The pinion that turns a welding robot on its base runs in two tapered roller bearings, 25 × 62 × 18.25 mm, and we need the housing that holds them as one unit. It enters a 70 mm bore, 26 mm deep, in an iron wall and is held there by four M8 at ±36 by ±22 mm from its axis. A gear case fits over it with a 100 mm bore, 12 mm long from the wall. Measured outward from the wall's face, the bearings' outer ends lie at -25.2 and +20 mm, and a 198 mm wheel turns from +22 mm. Peak thrust is 14 kN either way, with 4 kN sideways. Oil on both sides must not leak along the joints. We build 2,000 a year.

Thrust of 14 kN and an overhung pinion call for a stiff housing with both bearing seats in line. It is turned from 42CrMo4, which leaves a sound 4 mm wall between the 62 mm cups and the 70 mm outside.

The cups are pressed in from both ends against a central land 8.7 mm long. Back to back like this, they support the pinion over the widest effective span. Their seats are 61.98 mm, for a light press fit.

A 10 mm flange, 100 mm across, takes the four screws; outward thrust loads each with 3.5 kN. Its rim also centres the gear case. The body ends at +20 mm and so clears the wheel's rim by 2 mm.

Two grooves, 2.7 mm wide and 1.6 mm deep, hold O-rings: one seals the spigot in the wall, the other the flange in the gear case. The first lies over the central land, where the wall is thick enough to lose the metal. Oil from the gear case can still get round the second by way of the four screw holes, so the flange's face is set on the wall in liquid gasket, laid round each hole.

CAD program (CadQuery, mm):

```python
"""Bearing cartridge of J1, the robot's turn on its base. Z runs outward along the pinion's axis from where the pinion meets its ring gear; the wall's face is at z = J1_FACE, 51.17."""

from math import sqrt
import cadquery as cq

CLEAR = {3: 3.4, 4: 4.5, 5: 5.5, 6: 6.6, 8: 9, 10: 11, 16: 18}  # ISO 273
LEAD_IN = 0.5
PLAY = 0.04
PRESS = 0.02
J1_SET = {"inside": 160, "outside": 200, "offset": 50}
CARTRIDGE_BEARING = (25, 62, 18.25)
CORD_GROOVE = 2.7
CORD_DEPTH = 1.6
BASE_RIGHT = -126


def grid(xs, ys):
    return [(x, y) for x in xs for y in ys]


def mesh_point(h):
    """How far along its axis the pinion meets the ring."""
    return sqrt(((h["inside"] + h["outside"]) / 4) ** 2 - h["offset"] ** 2)


def cord_groove(bore, z):
    """The groove round a spigot for the O-ring that seals it in this bore."""
    return (
        cq.Workplane("XY", origin=(0, 0, z - CORD_GROOVE / 2))
        .circle(bore / 2)
        .circle(bore / 2 - CORD_DEPTH)
        .extrude(CORD_GROOVE)
    )


CARTRIDGE_D = 70
CARTRIDGE_FLANGE = 100
CARTRIDGE_T = 10
CARTRIDGE_FRONT = 26
WHEEL_Z = 20
J1_FACE = round(-BASE_RIGHT - mesh_point(J1_SET), 2)
CARTRIDGE_SCREWS = grid((-36, 36), (-22, 22))
CUP_SEAT, WHEEL_AT = CARTRIDGE_BEARING[1] - PRESS, J1_FACE + WHEEL_Z
CARTRIDGE = [
    (CUP_SEAT / 2, CARTRIDGE_FRONT),
    ((CARTRIDGE_D - PLAY) / 2, CARTRIDGE_FRONT),
    ((CARTRIDGE_D - PLAY) / 2, J1_FACE),
    ((CARTRIDGE_FLANGE - PLAY) / 2, J1_FACE),
    ((CARTRIDGE_FLANGE - PLAY) / 2, J1_FACE + CARTRIDGE_T),
    (CARTRIDGE_D / 2, J1_FACE + CARTRIDGE_T),
    (CARTRIDGE_D / 2, WHEEL_AT),
    (CUP_SEAT / 2, WHEEL_AT),
    (CUP_SEAT / 2, WHEEL_AT - CARTRIDGE_BEARING[2]),
    (CUP_SEAT / 2 - 5, WHEEL_AT - CARTRIDGE_BEARING[2]),
    (CUP_SEAT / 2 - 5, CARTRIDGE_FRONT + CARTRIDGE_BEARING[2]),
    (CUP_SEAT / 2, CARTRIDGE_FRONT + CARTRIDGE_BEARING[2]),
]
CARTRIDGE_CORDS = (CARTRIDGE_D, J1_FACE - 4), (CARTRIDGE_FLANGE, J1_FACE + CARTRIDGE_T / 2)  # O-rings seal it in the base and in the gear case

cartridge = (
    cq.Workplane("XZ")
    .polyline(CARTRIDGE)
    .close()
    .revolve(360, (0, 0), (0, 1))
    .faces("<Z or >Z")
    .edges()
    .chamfer(LEAD_IN)
    .edges("%CIRCLE")
    .edges(cq.selectors.RadiusNthSelector(-1))  # both rims of the flange
    .chamfer(LEAD_IN)
)

for cord in CARTRIDGE_CORDS:
    cartridge = cartridge.cut(cord_groove(*cord))

# screw holes
screw_holes = (
    cq.Workplane("XY", origin=(0, 0, J1_FACE + CARTRIDGE_T))
    .pushPoints(CARTRIDGE_SCREWS)
    .circle(CLEAR[8] / 2)
    .extrude(-(CARTRIDGE_T + 1))
)

result = cartridge.cut(screw_holes)
```
